- Joins a landing leg to the two level tubes of the cradle under an aircraft's spray tank.
- Datum: the leg's axis at the height of the tubes' axes, mm.
- Leg: upright tube, 18 outside, running right through. It is drilled for an M3 bolt at height -12, square to the outward diagonal.
- Cradle tubes: 16 outside, at right angles to each other, ending 11.5 from the leg's axis. Each is drilled level for an M3 bolt 27 from it.
- The tank's flat bottom rests on this part at height 10.5. Above that, between the tubes, the tank's sides begin 13 from the leg's axis.
- Load: 88 N downward in a hard landing with a full tank.
- The joint must not rattle on the leg, and the leg must slide out for repair.
- Pesticides and rinse water. 960 a year.

Three tubes meeting at right angles would be slow to machine, and 960 a year carry a mould. I choose PA6 with 30% glass, with a side core for each cradle tube.

The leg's hole is 18.05 mm at mid-height and opens by 0.6° both ways, so two cores can leave. A moulded taper can't grip a tube, so an ear on the outer side is slit by 2 mm and a pinch bolt closes it. The load doesn't rely on that grip: the bolt through the leg bears on two walls of 2.6 mm, and 88 N / (2 x 2.6 x 3 mm) is about 6 MPa.

The arms are 21 mm across, which puts their tops at the tank's 10.5 mm, with flats for the bolts' heads and nuts. The ring round the leg is 24 mm across and 32 mm high; it rises beside the tank with 1 mm to spare. Ring and ear draft by 1°. The bolt holes are drilled afterwards in a jig.

CAD program (CadQuery, mm):

```python
"""Corner tee."""

import math
import cadquery as cq

M3_CLEAR = 3.2
TEE_D, TEE_H, TEE_BORE, TEE_CORE_DRAFT = 24, 32, 18.05, 0.6
TEE_BOLT_DROP, TEE_BOLT_SEAT = 12, 11.85  # a bolt through tee and leg sets the cradle's height and carries the tank: 6 MPa in a landing of 3 g
TEE_ARM_D, TEE_ARM_BORE, TEE_ARM_L, TEE_ARM_FLOOR, TEE_BOLT = 21, 16.2, 36, 11.5, 27
TEE_FLAT = 10.1
TEE_FLAT_FROM = 22
TEE_EAR_OUT, TEE_EAR_W, TEE_EAR_H, TEE_SLIT, TEE_PINCH, TEE_DRAFT = 21, 9, 10, 2, 16, 1
UP, DOWN = (0, 0, 1), (0, 0, -1)


def polar(r, angle):
    return (r * math.cos(math.radians(angle)), r * math.sin(math.radians(angle)))


def swung(point, angle):
    """A point turned about the z axis."""
    c, s = polar(1, angle)
    return (point[0] * c - point[1] * s, point[0] * s + point[1] * c, *point[2:])


def turned(profile):
    """The solid of a (radius, height) profile about z."""
    return cq.Workplane("XZ").polyline(profile).close().revolve(360, (0, 0), (0, 1))


def rod(d, at, way, length):
    """A cylinder from a point along a direction: the room of a hole, or a boss."""
    return cq.Solid.makeCylinder(d / 2, length, cq.Vector(at), cq.Vector(way))


TEE_WAYS = ((1, 0, 0), (0, 1, 0))
TEE_EAR_ANGLE = 225
TEE_HOLES = [((TEE_BOLT, -TEE_FLAT, 0), (0, 1, 0), 2 * TEE_FLAT), ((-TEE_FLAT, TEE_BOLT, 0), (1, 0, 0), 2 * TEE_FLAT),
             (swung((TEE_PINCH, -TEE_EAR_W / 2, 0), TEE_EAR_ANGLE), swung((0, 1, 0), TEE_EAR_ANGLE), TEE_EAR_W),
             (swung((0, -TEE_BOLT_SEAT, -TEE_BOLT_DROP), TEE_EAR_ANGLE), swung((0, 1, 0), TEE_EAR_ANGLE), 2 * TEE_BOLT_SEAT)]  # two cradle bolts, the pinch bolt, the leg bolt


def tee_core(d, at, way, length):
    """A drafted core, d across at its tip."""
    return cq.Solid.makeCone(d / 2, d / 2 + length * math.tan(math.radians(TEE_CORE_DRAFT)), length, cq.Vector(at), cq.Vector(way))


def tee_moulding():
    """The corner tee as it leaves the mould, before its bolt holes are drilled."""
    lean = TEE_H / 2 * math.tan(math.radians(TEE_DRAFT))
    ring = turned([(0, -TEE_H / 2), (TEE_D / 2 - lean, -TEE_H / 2), (TEE_D / 2, 0), (TEE_D / 2 - lean, TEE_H / 2), (0, TEE_H / 2)])
    ear = (
        cq.Workplane("XY")
        .rect(TEE_EAR_OUT, TEE_EAR_W, centered=(False, True))
        .extrude(TEE_EAR_H / 2, taper=TEE_DRAFT)
        .mirror("XY", union=True)
        .rotate((0, 0, 0), (0, 0, 1), TEE_EAR_ANGLE)
    )
    body = ring.union(ear)
    for way in TEE_WAYS:
        body = body.union(cq.Workplane(obj=rod(TEE_ARM_D, (0, 0, 0), way, TEE_ARM_L)))
    flats = (
        cq.Workplane("XY")
        .pushPoints([(TEE_FLAT_FROM + TEE_ARM_L / 2, TEE_FLAT + 1), (TEE_FLAT_FROM + TEE_ARM_L / 2, -TEE_FLAT - 1)])
        .rect(TEE_ARM_L, 2)
        .extrude(TEE_H, both=True)
    )
    body = body.cut(flats).cut(flats.rotate((0, 0, 0), (0, 0, 1), 90))
    for way in TEE_WAYS:
        body = body.cut(cq.Workplane(obj=tee_core(TEE_ARM_BORE, cq.Vector(way) * TEE_ARM_FLOOR, way, TEE_ARM_L)))
    for way in (UP, DOWN):
        body = body.cut(cq.Workplane(obj=tee_core(TEE_BORE, (0, 0, 0), way, TEE_H)))
    slit = (
        cq.Workplane("XY")
        .rect(TEE_EAR_OUT + 2, TEE_SLIT, centered=(False, True))
        .extrude(TEE_H, taper=-TEE_DRAFT)
        .mirror("XY", union=True)
        .rotate((0, 0, 0), (0, 0, 1), TEE_EAR_ANGLE)
    )
    return body.cut(slit)


result = tee_moulding()
for at, way, length in TEE_HOLES:
    result = result.cut(cq.Workplane(obj=rod(M3_CLEAR, cq.Vector(at) - cq.Vector(way), way, length + 2)))
```
